At the tail of a quadcopter, one piece has to carry a satellite receiver and three aerials. Volume is 2,000 a year.

It mounts on two upright round posts, 5 mm across and 30 mm long, between two plates. They stand 41 mm apart. Take the midpoint between their top ends as datum, y rearward. You may reach 50 mm behind them; both plates end within 5 mm.

The receiver measures 22 × 20 × 6 mm and must lie level when the craft flies 45° nose-down. The video aerial needs an SMA bulkhead socket: 1/4-36 thread, 7.94 mm hexagon, kept from turning. Two receiver aerials come in 3 mm tubes. They must pass over the rear propellers, whose discs have a radius of 101.6 mm, centres at (±133.5, -3.5), and sweep up to 15 mm above the datum.

Add no screws or ties. It will be landed on, so it should flex. Our printers can't run rubbery plastics.

With no screws or ties, the holder must grip its posts, the receiver and the tubes, so it is soft: injection-moulded TPU. Two sleeves with 4.7 mm bores stretch on to the 5 mm posts and fill their 30 mm height.

The tray slopes 45° down to the rear, and comes level in fast flight. Its pocket is 5.7 mm deep for the 6 mm receiver, which slips under two lips and snaps behind a sill.

A ring behind the tray has a 6.4 mm hole for the socket and a 7.9 mm hexagonal seat that keys it. A bow joined to the deck guards it.

The aerial stubs rise at 48° and splay 45°. The blade tips set their height. With the stubs 5 mm lower, a straight tube would still be about 20 mm above the datum where it meets the disc's edge. But it slants past that edge: 15 mm above the datum its axis would be 104.5 mm from the propeller's, and the tube would come within about 1 mm of the blade tips. That is too little on a soft holder. At the height chosen, the axis is 106.8 mm away there, which leaves about 3 mm. The struts are built up under the stubs. If their tops only followed the tray's slope, they would leave a gap of up to 5 mm below each stub, and the mould would need slides. The 2.8 mm bores grip the tubes.

The mould opens along the sleeves without slides; windows under the lips make that possible. Only the slanted bores are drilled afterwards.

The model, in FreeCAD:

```python
"""Tail holder.

x runs across, y rearward, z up. The origin is the middle of the front edge of the tray's rim, 10.3 mm behind the brief's datum and 1.3 mm above it.
"""

import math
import FreeCAD as App
import Part
from FreeCAD import Vector

UP, DOWN = Vector(0, 0, 1), Vector(0, 0, -1)
PLATE = 2
ARM = 5
LEAD_IN = 0.3  # on the side of a hole that its post or tube enters
HEAD_H = 1.65
STANDOFF_D = 5
SHORT_STANDOFF = 23
LONG_STANDOFF = SHORT_STANDOFF + PLATE + ARM
SLEEVE_D, GRIP_BORE, DRAFT = 8.2, STANDOFF_D - 0.3, 0.6
Z_BASE = HEAD_H
Z_ARM = Z_BASE + PLATE
Z_MIDDLE = Z_ARM + ARM
Z_DECK = Z_MIDDLE + PLATE
Z_TOP = Z_DECK + SHORT_STANDOFF
TAIL_POST = (20.5, 113.5)
TRAY_Y, TRAY_Z, TRAY_SLOPE = 123.8, Z_TOP + 1.3, 45
TRAY = App.Placement(Vector(0, 0, 0), App.Rotation(Vector(1, 0, 0), -TRAY_SLOPE))
TRAY_NORMAL = TRAY.Rotation.multVec(UP)
TRAY_HALF, TRAY_BACK, TRAY_DEPTH = 15.2, 23.4, 7.4
DECK_TOP, DECK_DROP, BUMPER_BEVEL = 1.4, 2.3, 1.5
RECEIVER_W, RECEIVER_L, RECEIVER_H, GRIP = 22, 20, 6, 0.3
POCKET_HALF, POCKET_BACK, POCKET_DEPTH = 12.7, 21.6, RECEIVER_H - GRIP
SILL_L, SILL_CATCH, SILL_H, SILL_LAND = POCKET_BACK - RECEIVER_L + GRIP, 1.2, 2.5, 0.8
SHELF_X, SHELF_W, SHELF_L, SHELF_H = -9.6, 11.2, 4.6, 2.2
RING_AT, RING_D, RING_TOP, RING_H, RING_RIB = 28, 11.4, 2.4, 2.5, 3
SMA_HOLE, SMA_FLATS = 6.4, 7.9  # for a standard SMA bulkhead socket, 1/4-36, whose 5/16 hexagon is keyed under the ring
LIP_IN, LIP_FRONT, BUMPER_HALF = 7, 12, 19
DECK = [(TRAY_HALF, LIP_FRONT, 1.5), (TRAY_HALF, 15, 0.5), (BUMPER_HALF, 15, 1), (BUMPER_HALF, 21.5, 1), (TRAY_HALF, 21.5, 1), (10, 26, 9)]
BOW_WINDOW = [(5.6, 18.5, 0.5), (14.6, 18.5, 0.6), (9, 24.2, 7), (RING_RIB / 2, 24.2, 0.3), (5.6, 21.5, 1)]
LIP_WINDOW_LAP = 0.6  # a window under each lip lets the mould form it, and the receiver's lead leave
LIP_WINDOW_DRAFT, LIP_WINDOW_FLARE = 3, 0.7  # the window widens downward, since the mould's halves shut on each other along its walls
STRUT_IN, STRUT_OUT, STRUT_AHEAD, STRUT_FOOT = 14.8, 17.8, 2, 5
STUB_TIP, STUB_SPLAY, STUB_RISE = (22.6, 3.2, 3), 45, 48  # high enough for the aerials to pass the rear propellers by 3 mm
STUB_L, STUB_D, STUB_ROOT_D = 18, 6.2, 6.8
STUB_BORE, STUB_SEAT, WIRE_HOLE = 2.8, 11, 1.6  # grips a standard 3 mm aerial tube, which stops on a shoulder; the wire goes on inward
SPAN = 100  # reaches past the whole part


def contour(nodes):
    """The outline of an anticlockwise list of rounded corners, as a function of its inset."""
    corners = [Vector(x, y, 0) for x, y, _ in nodes]
    ways = [(corners[k] - corners[k - 1]).normalize() for k in range(len(nodes))]

    def outline(inset=0):
        arcs = []
        for node, corner, way_in, way_out in zip(nodes, corners, ways, ways[1:] + ways[:1]):
            turn = math.atan2(way_in.cross(way_out).z, way_in.dot(way_out))
            back = node[2] * math.tan(abs(turn) / 2)
            start = corner - way_in * back + UP.cross(way_in) * inset
            end = corner + way_out * back + UP.cross(way_out) * inset
            middle = (start + end + (end - start).cross(UP) * math.tan(turn / 4)) * 0.5
            arcs.append((start, middle, end))
        edges = []
        for arc, following in zip(arcs, arcs[1:] + arcs[:1]):
            edges.append(Part.Arc(*arc).toShape())
            edges.append(Part.LineSegment(arc[2], following[0]).toShape())
        return Part.Wire(edges)

    return outline


def opposite(nodes):
    """The same nodes on the -x side, still anticlockwise."""
    return [(-n[0], *n[1:]) for n in reversed(nodes)]


def whole(half):
    return half + opposite([n for n in half if n[0]])


def symmetric(half):
    return contour(whole(half))


def pair(nodes):
    return [nodes, opposite(nodes)]


def both_sides(*places):
    return [(side * x, y) for x, y in places for side in (1, -1)]


def on_tray(along, above):
    """The y and z of a place along and above the tray's rim."""
    place = TRAY.multVec(Vector(0, along, above))
    return place.y, place.z


def y_on_level(z, above):
    """Where a level of the tray passes the height z."""
    return (above - z * TRAY_NORMAL.z) / TRAY_NORMAL.y


def tray_box(x, along, above):
    """A box between pairs of limits in the tray's frame."""
    box = Part.makeBox(x[1] - x[0], along[1] - along[0], above[1] - above[0], Vector(x[0], along[0], above[0]))
    return box.transformed(TRAY.toMatrix())


def polygon(points):
    return Part.Face(Part.makePolygon(points + points[:1]))


def prism_across(profile, half):
    """A profile of y and z, extruded to both sides along x."""
    return polygon([Vector(-half, y, z) for y, z in profile]).extrude(Vector(2 * half, 0, 0))


def prism_along(profile, half):
    """A profile of x and z, extruded to both sides along y."""
    return polygon([Vector(x, -half, z) for x, z in profile]).extrude(Vector(0, 2 * half, 0))


def bore(radius, depth):
    """A hole with a lead-in, down from the origin."""
    profile = [(0, 0), (radius + LEAD_IN, 0), (radius, -LEAD_IN), (radius, -depth), (0, -depth)]
    return polygon([Vector(x, 0, z) for x, z in profile]).revolve(Vector(0, 0, 0), UP, 360)


def upright(plan, low, high, way=UP, draft=DRAFT):
    """A plan between two levels of the tray, with upright walls that are drafted toward way."""
    box = plan().BoundBox
    bottom, top = ((above - y * TRAY_NORMAL.y) / TRAY_NORMAL.z for above, y in ((low, box.YMax + 1), (high, box.YMin - 1)))
    start, end = (bottom, top) if way == UP else (top, bottom)
    inset = (top - bottom) * math.tan(math.radians(draft))
    slab = Part.makeLoft([plan().translated(UP * start), plan(inset).translated(UP * end)], True, True)
    return slab.common(tray_box((-SPAN, SPAN), (-SPAN, SPAN), (low, high)))


SLEEVE_Y, SLEEVE_TOP = TAIL_POST[1] - TRAY_Y, Z_TOP - TRAY_Z
SLEEVE_TOPS = [Vector(x, y, SLEEVE_TOP) for x, y in both_sides((TAIL_POST[0], SLEEVE_Y))]
STUB_ENDS = [
    App.Placement(
        Vector(side * STUB_TIP[0], *STUB_TIP[1:]),
        App.Rotation(Vector(0, 0, 1), -side * STUB_SPLAY) * App.Rotation(Vector(1, 0, 0), STUB_RISE - 90),
    )
    for side in (1, -1)
]


def receiver_pocket():
    levels = []
    for half, floor in ((POCKET_HALF, -DECK_DROP), (RECEIVER_W / 2, -POCKET_DEPTH)):
        plan = [(half, -TRAY_DEPTH, 0.5), (half, LIP_FRONT + LIP_WINDOW_LAP, 0.5), (LIP_IN, LIP_FRONT + LIP_WINDOW_LAP, 1.5), (LIP_IN, POCKET_BACK, 0.5)]
        levels.append(upright(symmetric(plan), floor, RING_TOP, DOWN))
    pocket = levels[0].fuse(levels[1])
    return pocket.common(tray_box((-SPAN, SPAN), (-SPAN, POCKET_BACK), (-SPAN, SPAN)))


def lip_windows():
    left, right, front, back = LIP_IN - LIP_WINDOW_LAP, POCKET_HALF - LIP_WINDOW_LAP, LIP_FRONT - LIP_WINDOW_LAP, on_tray(POCKET_BACK + GRIP, 0)[0]
    flare, radius = LIP_WINDOW_FLARE, LIP_WINDOW_FLARE + 0.5
    window = [(left - flare, front - flare, radius), (right + flare, front - flare, radius), (right + flare, back + flare, radius), (left - flare, back + flare, radius)]
    return [upright(contour(side), -TRAY_DEPTH - 1, 0, draft=LIP_WINDOW_DRAFT) for side in pair(window)]


def hexagon_seat():
    """Open both along the socket's axis and straight down."""
    radius = SMA_FLATS / 2 / math.cos(math.radians(30))
    angles = [math.radians(30 + 60 * k) for k in range(6)]
    hexagon = polygon([
        TRAY.multVec(Vector(radius * math.cos(a), RING_AT + radius * math.sin(a), RING_TOP - RING_H))
        for a in angles
    ])
    return hexagon.extrude(TRAY_NORMAL * (-DECK_DROP - 1)).fuse(hexagon.extrude(DOWN * (DECK_DROP + 1)))


def antenna_ring():
    ring_y = on_tray(RING_AT, RING_TOP)[0]

    def outline(inset=0):
        ellipse = Part.Ellipse(Vector(0, ring_y, 0), RING_D / 2 - inset, RING_D / 2 * TRAY_NORMAL.z - inset)
        return Part.Wire([ellipse.toShape(k * math.pi / 2, (k + 1) * math.pi / 2) for k in range(4)])

    return upright(outline, -DECK_DROP, RING_TOP)


def holder_moulding():
    """Drafted for a mould that opens along the sleeves."""
    foot = SLEEVE_TOP - LONG_STANDOFF + STRUT_FOOT
    lean = LONG_STANDOFF * math.tan(math.radians(DRAFT))

    # struts, aerial stubs and sleeves; the struts are built up to the stubs, to leave no undercut
    holder = prism_across([
        (SLEEVE_Y - STRUT_AHEAD + lean, foot), on_tray(TRAY_BACK, -TRAY_DEPTH), on_tray(TRAY_BACK, -DECK_DROP),
        (y_on_level(SLEEVE_TOP, DECK_TOP), SLEEVE_TOP), (SLEEVE_Y - STRUT_AHEAD, SLEEVE_TOP),
    ], STRUT_OUT)
    holder = holder.common(prism_along([
        (STRUT_OUT - lean, foot), (STRUT_OUT, SLEEVE_TOP), (-STRUT_OUT, SLEEVE_TOP), (lean - STRUT_OUT, foot),
    ], TRAY_BACK))
    stub = Part.makeCone(STUB_ROOT_D / 2, STUB_D / 2, STUB_L, Vector(0, 0, -STUB_L))
    for end in STUB_ENDS:
        holder = holder.fuse(stub.transformed(end.toMatrix()))
    holder = holder.cut(prism_along([
        (STRUT_IN + lean, foot), (STRUT_IN, SLEEVE_TOP), (-STRUT_IN, SLEEVE_TOP), (-STRUT_IN - lean, foot),
    ], TRAY_BACK))
    for top in SLEEVE_TOPS:
        base = top + DOWN * LONG_STANDOFF
        holder = holder.fuse(Part.makeCone(SLEEVE_D / 2 - lean, SLEEVE_D / 2, LONG_STANDOFF, base))
        upward = App.Placement(base, App.Rotation(Vector(1, 0, 0), 180))
        holder = holder.cut(bore(GRIP_BORE / 2, LONG_STANDOFF).transformed(upward.toMatrix()))

    # tray, and one deck from its lips to the bow that guards the antenna socket, with bevelled side bumpers
    holder = holder.fuse(tray_box((-TRAY_HALF, TRAY_HALF), (0, TRAY_BACK), (-TRAY_DEPTH, 0)))
    holder = holder.fuse(upright(symmetric(DECK), -DECK_DROP, DECK_TOP))
    for x, above in both_sides((BUMPER_HALF, DECK_TOP)):
        bevel = polygon([
            Vector(x + BUMPER_BEVEL, LIP_FRONT, above), Vector(x, LIP_FRONT, above + BUMPER_BEVEL),
            Vector(x - BUMPER_BEVEL, LIP_FRONT, above), Vector(x, LIP_FRONT, above - BUMPER_BEVEL),
        ]).extrude(Vector(0, TRAY_BACK, 0))
        holder = holder.cut(bevel.transformed(TRAY.toMatrix()))
    for window in pair(BOW_WINDOW):
        holder = holder.cut(upright(contour(window), -DECK_DROP - 1, RING_TOP, DOWN))

    # receiver pocket, with its sill, and a shelf for the lead on one side only
    for space in [receiver_pocket(), *lip_windows()]:
        holder = holder.cut(space)
    sill = [(0, 0), (SILL_L, 0), (SILL_L, SILL_CATCH), (SILL_LAND, SILL_H), (0, SILL_H)]
    holder = holder.fuse(prism_across([on_tray(along, above - POCKET_DEPTH) for along, above in sill], TRAY_HALF))
    holder = holder.fuse(tray_box((SHELF_X - SHELF_W / 2, SHELF_X + SHELF_W / 2), (-SHELF_L, 0), (-TRAY_DEPTH, SHELF_H - TRAY_DEPTH)))

    # antenna ring, with its rib to the bow, and the hexagon under it
    holder = holder.fuse(antenna_ring())
    holder = holder.cut(hexagon_seat())
    socket = TRAY.multVec(Vector(0, RING_AT, RING_TOP))
    return holder.cut(Part.makeCylinder(SMA_HOLE / 2, RING_H, socket, TRAY_NORMAL * -1))


holder = holder_moulding()
for end in STUB_ENDS:
    holder = holder.cut(bore(STUB_BORE / 2, STUB_SEAT).transformed(end.toMatrix()))
    wire_hole = Part.makeCylinder(WIRE_HOLE / 2, STUB_L + 1, Vector(0, 0, 0), DOWN)
    holder = holder.cut(wire_hole.transformed(end.toMatrix()))

result = holder.removeSplitter()
Part.show(result)
```
